Two ball bearings sit deep inside a robot's hollow wrist, and something must keep their outer rings from moving back. Positions in mm run along the bore from the end face of the reducer behind it.

- Reducer end: a flat face at 0, reaching well past the bore in radius.
- Bearing: outer ring Ø95, its rear face at 197. Only this ring may be touched.
- Wrist bore: Ø95, beginning at 32.
- Grease vent: an M10 port through the wrist's wall at 11, where the hollow is still about Ø134. Air and grease that come through the bearings must be able to reach it.
- Shafts turn inside, up to Ø60.
- Thrust from the bevel gears: about 0.7 kN at peak.
- The two faces vary by casting and reducer, so the length must be easy to adjust at assembly.
- It travels with the wrist, so weight counts.
- Grease all round. 300 a year.

The thrust is small: 0.7 kN on the 790 mm² that remain inside the chamfers is 0.9 MPa. Weight and easy fitting decide instead. A 6061-T6 tube weighs about 0.6 kg, a third of the same tube in steel, and a lathe faces it to length quickly.

The outside is 94 mm, which slides into the 95 mm bore and is guided by it for most of its length. The inside is 86 mm. The 4 mm wall therefore presses on the outer ring near its rim, and leaves 13 mm of radius free round the shafts.

Nominal length is 197 mm, faced to suit each wrist. Both ends are square, and their edges are chamfered, so that the outer ones do not scrape the bore on the way in.

The ends close against reducer and bearing, and the vent opens outside the tube, so air and grease cannot leave a plain one. An 8 mm hole is therefore drilled straight through both walls, 11 mm from the reducer end, and deburred. It opens into the wide hollow before the bore, so it need not be turned toward the vent. The tube goes in with this end toward the reducer; the facing comes off the other end, whose edges are then chamfered again.

CAD program (CadQuery, mm):

```python
"""Neck spacer.

z runs along the bore from the wrist's centre: the reducer's face, 0 in the brief, is z = -287, and the bearing's rear face is z = -90.
"""

import cadquery as cq

LEAD_IN = 0.6

# faced to suit
spacer = (
    cq.Workplane("XY", origin=(0, 0, -287))
    .circle(94 / 2)
    .circle(86 / 2)
    .extrude(-90 + 287)
    .faces("<Z or >Z")
    .edges()
    .chamfer(LEAD_IN)
)

# through both walls, to the wrist's vent; the facing comes off the other end
vent = cq.Workplane("YZ", origin=(0, 0, -276)).circle(8 / 2).extrude(48, both=True)

result = spacer.cut(vent)
```
